A sensor head looks out level over a small drone's propellers, and this piece carries it above the roof. Origin: the head's mounting axis, at the roof's flat seat; y points to the tail.

The seat runs from y = -13.3 to 20.5 and is 20.8 mm wide in front, 24.8 at the rear. On each side, from y = -2.5 to 7.5, its edge is notched 0.5 mm deep outside x = ±10.85, for a tool to pry this piece off. Two 1.4 mm tapping screws come up through it at x = ±4.5, y = 13, and reach 2.9 mm above it. A 10.4 mm hole on the axis leads into the fuselage.

The head's underside is at z = 8.2. Two 1.7 mm screws at x = ±3.8, y = 0 go up into it from within this piece; their heads are 3.2 mm across. Seven thin leads come down from a 3.6 mm hole in the head at y = 3.2.

People will pick the drone up by its head, all 180 g of it. Screws and leads should stay out of sight. 200,000 a year.

Hidden screws and leads call for a hollow piece that is assembled from below. It is an ABS moulding with walls of about 1.1 mm, parted at its foot: a low plinth with a round neck.

The plinth covers the roof's seat, set in 0.15 mm so that no edge overhangs, except over the two notches, where up to 0.6 mm of it stands free for the tool. It rises 4.6 mm with sloping sides. Two bosses inside it take the screws from the roof.

The neck is 13.4 mm across and ends at the head's underside. This is wide enough for both head screws and the leads side by side. The screws go in from inside the neck, through two 1.9 mm holes, with room for their heads below the neck's top. A 3.6 mm hole lines up with the head's for the leads.

Lifting the drone by its head puts only 1.8 N through the neck, but a sideways knock bends it at its foot. A 0.6 mm radius there, and rounded inner corners, avoid a sharp notch.

CAD program (build123d, mm):

```python
"""Turret base, in the drone's coordinates: the brief's origin lies at (0, -8.5, 47)."""

from math import radians, tan
from build123d import *

THIN = 1.1
DRAFT = 1
COVE = 0.6
FIT = 0.1
SMALL, LARGE = 1.4, 1.7  # tapping screws
PILOT, CLEAR, WELL = {SMALL: 1.05, LARGE: 1.3}, {SMALL: 1.6, LARGE: 1.9}, {SMALL: 3.0, LARGE: 3.5}
BOSS = {SMALL: 3.0, LARGE: 3.6}
PLINTH = [(10.4, -21.8, 10), (12.4, 12, 5)]
SEAT_Z, PLINTH_TOP, PLINTH_TUCK, NECK_Y, NECK_D = 47, 51.6, (3.8, 2.7, 3, 2.7), -8.5, 13.4
HEAD_Z, HEAD_ROWS = 61.5, [(-17, 8.8, 13.2, 6.3), (-1.2, 8.8, 13.2, 6.3), (7, 8.3, 11.4, 4.3)]  # y, half flat, half width, half height
HEAD_SCREWS, PLINTH_SCREWS, NECK_HOLE = [(3.8, NECK_Y), (-3.8, NECK_Y)], [(4.5, 4.5), (-4.5, 4.5)], (0, -5.3, 3.6)


def both(half):
    """A whole plan, anticlockwise, from its left half."""
    return half + [(-x, y, r) for x, y, r in reversed(half) if x]


def outline(corners, inset=0):
    """A polygon with round corners, moved in by inset: one number, or one for each edge that ends at a corner."""
    insets = inset if isinstance(inset, (list, tuple)) else [inset] * len(corners)
    spots, lines = [Vector(x, y) for x, y, _ in corners], []
    for k, spot in enumerate(spots):
        way = (spot - spots[k - 1]).normalized()
        normal = Vector(-way.Y, way.X)
        lines.append((normal, normal.dot(spot) + insets[k]))
    with BuildSketch() as sketch:
        moved = []
        for k, ((n, a), (m, b)) in enumerate(zip(lines, lines[1:] + lines[:1])):
            turn = n.X * m.Y - n.Y * m.X
            shrink = min(insets[k], insets[(k + 1) % len(insets)]) * (1 if turn > 0 else -1)
            moved.append((Vector((a * m.Y - b * n.Y) / turn, (b * n.X - a * m.X) / turn), corners[k][2] and max(corners[k][2] - shrink, 0.3)))
        Polygon(*[spot for spot, _ in moved], align=None)
        for spot, radius in moved:
            if radius:
                fillet(sketch.vertices().sort_by_distance(spot)[0], radius)
    return sketch.sketch


def stack(*levels, plane=Plane.XY, ruled=True):
    """A loft through (height, sketch) levels above a plane."""
    with BuildPart() as part:
        loft([plane.offset(height) * sketch.face() for height, sketch in levels], ruled=ruled)
    return part.part


def lean(height, angle=DRAFT):
    return abs(height) * tan(radians(angle))


TOP = -1


def rounded(body, end, radius=COVE):
    """The body with the edges of its top or its floor rounded."""
    with BuildPart() as part:
        add(body)
        fillet(part.faces().sort_by(Axis.Z)[end].edges(), radius)
    return part.part


def turned(profile, at=Location()):
    """A revolve of (radius, z) points about z."""
    with BuildPart() as part:
        with BuildSketch(Plane.XZ):
            Polygon(*profile, align=None)
        revolve(axis=Axis.Z)
    return at * part.part


def pegs(d, tip, root, places=((0, 0),), draft=DRAFT):
    """Round bosses or core pins of diameter d at tip."""
    peg = turned([(0, tip), (d / 2, tip), (d / 2 + lean(tip - root, draft), root), (0, root)])
    return [Pos(x, y) * peg for x, y in places]


def holes(d, z0, z1, places=((0, 0),)):
    return pegs(d, z0, z1, places, draft=0)


HEAD_LOW = HEAD_Z - HEAD_ROWS[0][3]


def plinth_body(wall=0):
    share = 1 - wall / (PLINTH_TOP - SEAT_Z)
    with BuildPart() as part:
        plinth = stack((SEAT_Z, outline(both(PLINTH), 0.15 + wall * 1.25)), (PLINTH_TOP - wall, outline(both(PLINTH), [tuck * share + wall * 1.25 for tuck in PLINTH_TUCK])))
        for body in (plinth, *pegs(NECK_D - 2 * wall, HEAD_LOW - wall, PLINTH_TOP - 2, [(0, NECK_Y)])):
            add(rounded(body, TOP) if wall else body)
    return part.part


with BuildPart() as part:
    add(plinth_body())
    fillet(part.faces().filter_by(Plane.XY).sort_by(Axis.Z)[1].inner_wires()[0].edges(), COVE)
    add([plinth_body(THIN), *pegs(WELL[LARGE] - FIT, HEAD_LOW - THIN, PLINTH_TOP, HEAD_SCREWS)], mode=Mode.SUBTRACT)
    add(pegs(BOSS[SMALL], SEAT_Z, PLINTH_TOP - THIN / 2, PLINTH_SCREWS))
    add(holes(PILOT[SMALL], SEAT_Z, PLINTH_TOP - THIN, PLINTH_SCREWS) + holes(CLEAR[LARGE], PLINTH_TOP, HEAD_Z, HEAD_SCREWS) + holes(NECK_HOLE[2], PLINTH_TOP, HEAD_Z, [NECK_HOLE[:2]]), mode=Mode.SUBTRACT)

result = part.part
```
